Dust must not fall out of a robot cleaner's bin while the owner carries it to the waste. We want a self-closing valve on the inside of the inlet.

The inlet is an opening 64 mm wide and 17 mm high with 3 mm corners, in a flat polycarbonate wall. The wall leans 4 degrees, its foot further into the bin than its top. Inside, the wall is plain for at least 15 mm above the opening and 5 mm beside and below it. Air flows into the bin whenever the blower runs, and carries grit and hair. The valve should open wide by the air alone, with no spring or motor, and stand washing.

Each of the 60,000 machines a year has one.

The lightest valve is a sheet that hangs over the opening and is its own hinge. EPDM sheet 0.5 mm thick bends easily in the air stream, stands water and needs only a cutting die.

The flap is 70 x 30 mm. It overlaps the opening by 3 mm at both sides and below, enough to rest on the wall all round. Above, it reaches 10 mm past the opening. The top 7 mm are glued to the wall, and the 3 mm below that stay free to bend.

The leaning wall does the closing. A sheet hung from the top would hang plumb, but the wall stands in its way, so the flap's own weight lays it against the opening. Corners of 3 mm keep hair from catching and the edges from peeling.

CAD program (build123d, mm):

```python
"""Inlet flap. It hangs inside the inlet: the air lifts it, and it keeps the dust in while the bin is carried."""

from build123d import *

FLAP_T = 0.5
PORT_W = 64
PORT_H = 17


def upward(face):
    return face if face.normal_at().Z > 0 else -face


def outline(*corners):
    """A polygon through (x, y) or (x, y, corner radius)."""
    face = upward(Face(Wire.make_polygon([c[:2] for c in corners])))
    for c in corners:
        if len(c) > 2 and c[2]:
            face = face.fillet_2d(c[2], [face.vertices().sort_by_distance(c[:2])[0]])
    return upward(face)


def span(x0, x1, y0, y1, r=0):
    return outline((x0, y0, r), (x1, y0, r), (x1, y1, r), (x0, y1, r))


def oblong(w, h, r=0, at=(0, 0)):
    return span(at[0] - w / 2, at[0] + w / 2, at[1] - h / 2, at[1] + h / 2, r)


with BuildPart() as part:
    extrude(oblong(PORT_W + 6, PORT_H + 13, 3), FLAP_T)

result = part.part
```
